- Guards the narrow gap between a robot's forearm and its turning head, and holds the lip seal that closes it.
- Datum: the forearm's face, Z toward the head, which turns at Z 20.
- Inside: a drive flange of 96 mm diameter from Z 0 to Z 17. It has four radial M3 threads, 6 mm deep, at Z 13.5 and 105°, 255°, 285° and 345°.
- Below: a light band of 110 mm diameter fills Z 0 to Z 8.
- Seal: pressed into a 100 mm seat; its body must stop against the flange's end at Z 17.
- Hands and cleaning cloths pass over the joint, so nothing should catch.
- Coolant spray and knocks; no working load.
- 300 pieces a year.

The collar fills the space between light band and head: 11 mm wide, from Z 8 to Z 19, which leaves 1 mm to the turning face. Its outside is 110 mm, flush with the band.

It is turned from 6061-T6 tube. The bore is 96.2 mm, an easy slide over the flange. A 100 mm rebate, 3.5 mm deep, takes the seal. The rebate's floor lies at Z 15.5, below the flange's end, so the seal stops on the flange and the collar's own position doesn't alter the lip's squeeze. Outside the rebate 5 mm of metal remains to hold the press fit and take knocks.

The wall is 6.9 mm, enough to sink the heads of four countersunk M3 screws in the outside. An M3×12 then has 5 mm in the flange, within its 6 mm threads. The holes are drilled in a jig, as the four angles are uneven. The collar is bedded in sealant on band and flange, and its screws are set in a sealing compound: dry, these joints would let coolant in behind the lip seal.

The model, in CadQuery:

```python
"""Wrist collar. Z = 0 is its end on the light band, 8 mm from the forearm's face; Z points toward the head."""

import cadquery as cq

M3_CLEAR = 3.4
COUNTERSINK = 6.9
D20_FLANGE = 96
BANDS = {6: (110, 8)}  # light bands: diameter, width
COLLAR_WIDTH = 11
BAND_SCREWS = {20: (105, 255, 285, 345)}
RIM_SEALS, RIM_SEAL = {6: 100}, (1.9, 3.5)  # the lip seal in each band's rim: its seat; width of its body, depth of its rebate


def countersunk(r, depth):
    """For one M3 screw to ISO 10642."""
    above = 1
    neck = M3_CLEAR / 2
    head = COUNTERSINK / 2
    return (
        cq.Workplane("XZ")
        .polyline([
            (r + above, 0),
            (r + above, head + above),
            (r - (head - neck), neck),
            (r - depth - 0.5, neck),
            (r - depth - 0.5, 0),
        ])
        .close()
        .revolve(360, (0, 0), (1, 0))
    )


r, hole = BANDS[6][0] / 2, D20_FLANGE / 2 + 0.1
seat = RIM_SEALS[6] / 2
floor = COLLAR_WIDTH - RIM_SEAL[1]

collar = (
    cq.Workplane("XZ")
    .polyline([
        (hole, 0.4),
        (hole + 0.4, 0),
        (r - 0.3, 0),
        (r, 0.3),
        (r, COLLAR_WIDTH - 0.4),
        (r - 0.4, COLLAR_WIDTH),
        # The seat of the rim seal, from the rim down to the bore.
        (seat + 0.2, COLLAR_WIDTH),
        (seat, COLLAR_WIDTH - 0.2),
        (seat, floor),
        (hole, floor),
    ])
    .close()
    .revolve(360, (0, 0), (0, 1))
)

screw = countersunk(r, (BANDS[6][0] - D20_FLANGE) / 2).translate((0, 0, COLLAR_WIDTH / 2))
for angle in BAND_SCREWS[20]:
    collar = collar.cut(screw.rotate((0, 0, 0), (0, 0, 1), angle))

result = collar
```
